Each corner of a steel pallet stand needs a guard that takes knocks from forklifts, covers an open tube end and stops a pallet that slides sideways. Take the corner of the frame's outer faces as origin and the underside of its corner plate as z = 0: the plate is 6 mm thick, runs 148 mm along both sides and has a corner radius of 4, and on it lie 50 mm square tubes, one of which ends open 3 mm short of the corner. Pallets rest on the tubes at z = 56, and the forks enter them from 35 mm above that. A sliding pallet may push with 900 N on the last 60 mm of the guard's length; the stand is used indoors, and 800 guards are needed a year.

An angle wrapped round the corner does all three jobs, and one fold makes it: 3 mm S235, laser-cut, folded square, welded on and painted with the stand.

It runs from the plate's underside to z = 64, so it covers the plate's edge and the tubes and stands 8 mm above them. That catches the bottom edge of a pallet but stays far below the forks. With 900 N at the top over 60 mm, the root sees 900 × 8 / (60 × 3² / 6) = 80 MPa. That holds only with a weld at the tubes' tops, because the pallet pushes the angle away from them: held by the plate alone, it would have a lever of 64 − 6 = 58 mm and see 580 MPa, far over the steel's 235. So on the last 60 mm of each leg a weld fills the groove along the tube's rounded top edge, flush with the tube.

Each leg is 160 mm long outside, so it reaches 157 mm along the frame and covers the plate's 148 with room for a weld at its end. The fold's inside radius is 3 mm, smaller than the plate's 4, so the angle lies flat on both sides. The open tube ends 3 mm short and doesn't touch the bend.

The part in CadQuery (millimetres):

```python
"""Corner lip. Its origin is the angle's own outer corner, taken sharp: 3 mm outside the frame's outer faces on both sides, and level with the plate's underside."""

import cadquery as cq

LIP_T = 3
LIP_L = 160
LIP_H = 64

# Section of folded sheet; the inside radius is one thickness.
lip = (
    cq.Workplane("XY")
    .polyline([
        (0, -LIP_L),
        (0, 0),
        (-LIP_L, 0),
        (-LIP_L, -LIP_T),
        (-LIP_T, -LIP_T),
        (-LIP_T, -LIP_L),
    ])
    .close()
    .extrude(LIP_H)
    .edges(cq.selectors.NearestToPointSelector((0, 0, LIP_H / 2)))
    .fillet(2 * LIP_T)
    .edges(cq.selectors.NearestToPointSelector((-LIP_T, -LIP_T, LIP_H / 2)))
    .fillet(LIP_T)
)

result = lip
```
